A fan wheel hangs on the shaft of an 11 kW motor that stands above it. This part joins the two.

Depths are below the shaft's shoulder.

- The shaft is 38 mm k6 and 80 long, with a key 10 x 8 x 70 and an M12 thread in its end.
- A shaft seal's lip, for a diameter of 70 mm, runs on the part between 5 and 12 mm.
- The wheel's backplate is 8 mm thick with a bore of 70 mm. Its upper face lies at 65 mm, and it must run true.
- A 6 mm washer is bolted against the shaft's end. The wheel's weight must hang on it, even if the fit on the shaft lets go.
- Torque is 36 N m in service and up to 100 at the start, at 2,930 rpm.
- The wheel is balanced with the part in place, and never comes off it.
- 60 a year.

Bore, seal track and the wheel's seat all have to run true to each other, so the hub is turned, from C45. It is 79 mm long: it stays 1 mm clear of the shaft's shoulder and ends flush with the shaft, so that the washer seats on the shaft's end face.

The upper part is a plain 70 mm cylinder, on which the seal runs. It passes the lip at π x 0.07 x 2,930 / 60 = 10.7 m/s, which calls for 55 HRC. C45 as turned has under 25, and the lip would wear a groove in it and leak. So the track from 4 to 13 mm is induction hardened to at least 55 HRC, then plunge ground to 70 mm and Ra 0.2 to 0.4, which leaves no spiral marks to leak along. Bore and spigot are finished after the hardening, as its heat can warp them, and the track is ground true to the bore. A flange 150 mm across and 10 thick lies on the backplate, and a spigot of 69.96 mm centres it. Eight rivets on a 115 mm circle hold the wheel for good; at the start each takes 100,000 / 57.5 / 8 = 217 N.

The keyway is broached 3.3 mm deep, of which the key fills 3. At 100 N m it presses there with 100,000 / 19 / (60 x 3) = 29 N/mm².

Four M6 threads in the lower face, on 54 mm, hold the hub to the washer. They lie midway in the wall, with 5 mm on each side. The hub is blackened, as that hardly changes the fits.

The model, in OpenSCAD:

```openscad
// Fan hub. Keyed hub 38, with a spigot that centres the backplate; z = 0 is the shaft's shoulder.

$fn = 192;
eps = 0.01;

TAP_DRILL = 5;  // for M6
CENTRING = 0.04;
SHAFT_D = 38;
SHAFT_L = 80;
KEY_W = 10;
KEYWAY = 3.3;
// the hub ends flush with the shaft and stands clear of its shoulder
HUB_D = 70;  // induction hardened and plunge ground where the seal runs, from z = -4 to -13
HUB_GAP = 1;
HUB_SEAT = 65;
HUB_FLANGE_T = 10;
RIVET_CIRCLE = 115;
RIVETS = 8;
HUB_FLANGE_D = 150;
HUB_SCREWS = 4;
HUB_SCREW = 6;
HUB_SCREW_CIRCLE = 54;
HUB_TAPPED = 13;
HUB_DRILLED = 18;
RIVET_HOLE = 8.2;

bore = SHAFT_D / 2;
r = HUB_D / 2;
spigot = (HUB_D - CENTRING) / 2;
flange = HUB_FLANGE_T - HUB_SEAT;

module circle_of(diameter, count, start = 0) {
    for (k = [0 : count - 1])
        rotate([0, 0, start + 360 * k / count])
            translate([diameter / 2, 0, 0])
                children();
}

// What drill and tap take out under z = 0.
module blind_thread(d, tap_drill, tapped, drilled) {
    core = tap_drill / 2;
    rotate_extrude()
        polygon([
            [0, eps], [d / 2, eps], [d / 2, -tapped], [core, -tapped],
            [core, 0.6 * core - drilled], [0, -drilled]
        ]);
}

module hub_body() {
    rotate_extrude()
        polygon([
            [bore + 0.5, -HUB_GAP],
            [r - 1, -HUB_GAP],
            [r, -HUB_GAP - 3],
            [r, flange],
            [HUB_FLANGE_D / 2, flange],
            [HUB_FLANGE_D / 2, -HUB_SEAT],
            [spigot, -HUB_SEAT],
            [spigot, 1 - SHAFT_L],
            [spigot - 1, -SHAFT_L],
            [bore, -SHAFT_L],
            [bore, -HUB_GAP - 0.5]
        ]);
}

difference() {
    hub_body();

    // keyway
    translate([0, -KEY_W / 2, -SHAFT_L - eps])
        cube([bore + KEYWAY, KEY_W, SHAFT_L + eps]);

    // rivet holes
    circle_of(RIVET_CIRCLE, RIVETS, 180 / RIVETS)
        translate([0, 0, -HUB_SEAT - eps])
            cylinder(d = RIVET_HOLE, h = HUB_FLANGE_T + 2 * eps);

    // tapped holes in the shaft's end of the hub
    circle_of(HUB_SCREW_CIRCLE, HUB_SCREWS, 180 / HUB_SCREWS)
        translate([0, 0, -SHAFT_L])
            rotate([180, 0, 0])
                blind_thread(HUB_SCREW, TAP_DRILL, HUB_TAPPED, HUB_DRILLED);
}
```
